A driverless truck charges through an insulating contact block on its nose. The block reaches above the edge of the steel skirt, and this part holds it there.

- The skirt is 8 mm steel with a vertical face. Its top edge is 275 mm above the floor.
- The block is 224 mm wide and 178 high, centred 276 mm above the floor. Its four M5 screws sit 73 mm either side of the middle, 20 below and 24 above the block's centre. They reach 5 mm past its back.
- Charging leads pass from the block through a skirt window of 110 x 32 mm, centred at 228 mm.
- A plastic hood stands 3 mm behind the skirt's face above the edge, and it must not carry anything.
- Worst case: the truck pushes on the charger with its peak of 2.3 kN, all of it 54 mm above the skirt's edge.
- Nothing may show round the block.

Quantity: 200 a year.

The docking force bends this part backward over the skirt's edge. A flat plate can take that without folds: 200 x 160 x 6 mm, laser-cut from S235 and welded to the skirt over its lower 79 mm.

The bending moment at the skirt's edge is 2.3 kN x 54 mm = 124 N m. The full 200 mm width is there to resist it, so the stress is 124,000 / (200 x 6² / 6) = 103 MPa, under half of the steel's 235.

The thickness also takes the 5 mm of screw that reach past the block, in four M5 threads. The plate is 12 mm narrower than the block on each side and 9 mm shorter at top and bottom, so it stays out of sight. Its window repeats the skirt's, 110 x 32 mm with rounded corners, and lies wholly below the edge, where the skirt backs the plate.

The model, in build123d:

```python
"""Charger backing, drawn lying on the face that meets the skirt. The origin is the middle of that face, 276 above the floor; x runs across the truck, y up and z forward."""

from build123d import *

UP = (0, 0, 1)
SIDES = (-1, 1)


def level(spots, z, about=(0, 0)):
    """Places of a pattern on a level face."""
    return [(about[0] + x, about[1] + y, z) for x, y in spots]


BACKING, BACKING_T = (200, 160), 6
CHARGER_Z = 276
CHARGER_SCREWS = [(s * 73, z) for s in SIDES for z in (-20, 24)]
CHARGE_WAY = (110, 32, 228)  # width, height, and its middle's height above the floor


def seat(at, way, across=None):
    """A place whose z axis points along way."""
    return Plane(at, x_dir=across, z_dir=way).location


def bosses(spots, way, d, length, mode=Mode.ADD):
    """Round bosses that rise from the spots along way."""
    with Locations(*[seat(spot, way) for spot in spots]):
        Cylinder(d / 2, length, align=(Align.CENTER, Align.CENTER, Align.MIN), mode=mode)


def holes(spots, way, d, depth):
    """Holes into a face that looks along way."""
    bosses(spots, -Vector(way), d, depth, Mode.SUBTRACT)


with BuildPart() as plate:
    with BuildSketch():
        RectangleRounded(*BACKING, 6)
        with Locations((0, CHARGE_WAY[2] - CHARGER_Z)):
            RectangleRounded(*CHARGE_WAY[:2], 8, mode=Mode.SUBTRACT)
    extrude(amount=BACKING_T)
    holes(level(CHARGER_SCREWS, BACKING_T), UP, 5, BACKING_T)

result = plate.part
```
